A washable leg pad needs its cut edges protected.
- Pad: 112 x 70 mm, 5 thick, corners of 18 mm radius, foam-backed fabric.
- A 38 mm strap runs lengthwise over the middle of the same face and must slide freely past the binding.
- A cover, 68 mm across the strap and 58 along it, is sewn to the binding on both sides of the strap. It needs a lap of at least 4 mm there.
- One piece for each long edge, 4,000 a year.
- It mustn't fray or pucker in the wash.

Straight tape puckers when it is led round an 18 mm corner. I therefore die-cut the binding to the pad's own outline, from 1.5 mm polyester fabric, and it lies flat all the way round before it is sewn. The die is hot: cut cold, the binding's own edges could fray in the wash, and the heat fuses them.

It is 6 mm wide, with an 18 mm outer and a 12 mm inner corner radius. On the long side it so covers 29 to 35 mm from the middle. The cover ends at 34 mm, which gives a lap of 5 mm for the seam.

Each piece takes in one long edge and turns both corners, but stops 21 mm from the pad's middle. The strap's edge lies at 19 mm, so 2 mm stay free on each side and the webbing doesn't catch on the ends. The piece is symmetrical about its middle, so turned by half a turn it also fits the other edge, and one die cuts both.

By itself the binding doesn't protect the pad. It lies on one face only, so the 5 mm thick cut edge would stay bare all round, and 42 mm of each short end has no binding at all. A thin knitted elastic tape of polyester, 20 mm wide, is therefore folded over pad and binding all round and sewn through before the cover goes on:
- 6.5 mm of it go over the edge and 6.75 mm lie on each face, which covers the 6 mm binding too. At the strap, where there is only the 5 mm pad to wrap, 7.5 mm lie on each face.
- Round a corner its fold runs on an 18 mm radius and its edges on 11.25 mm, so it must stretch by 60%. Along the straight sides it is laid on without pull, so that it doesn't gather the pad.
- Its seam draws it into the foam, so that it doesn't lift the cover off the strap.
- It runs on under the strap. Its two ends are cut hot too, so that they don't fray. They lap in the middle of a long side, at the cover's seam, where the webbing can't catch on them.

The part in CadQuery (millimetres):

```python
"""Calf pad binding, cut hot from polyester. An elastic tape is folded over it and the pad's edge, and sewn through."""

import cadquery as cq

WEB_W, WEB_T = 38, 1.5
PAD_L = 112
PAD_W = 70
PAD_R = 18
BINDING_W = 6


def binding_blank():
    """Binds one long edge of a pad, up to the strap."""
    outer = cq.Workplane("XY").box(PAD_L, PAD_W, WEB_T).edges("|Z").fillet(PAD_R)
    inner = (
        cq.Workplane("XY")
        .box(PAD_L - 2 * BINDING_W, PAD_W - 2 * BINDING_W, 2 * WEB_T)
        .edges("|Z")
        .fillet(PAD_R - BINDING_W)
    )
    beyond_strap = cq.Workplane("XY", origin=(0, WEB_W / 2 + 2, 0)).box(
        2 * PAD_L, PAD_W, 2 * WEB_T, centered=(True, False, True)
    )
    return outer.cut(inner).intersect(beyond_strap)


result = binding_blank()
```
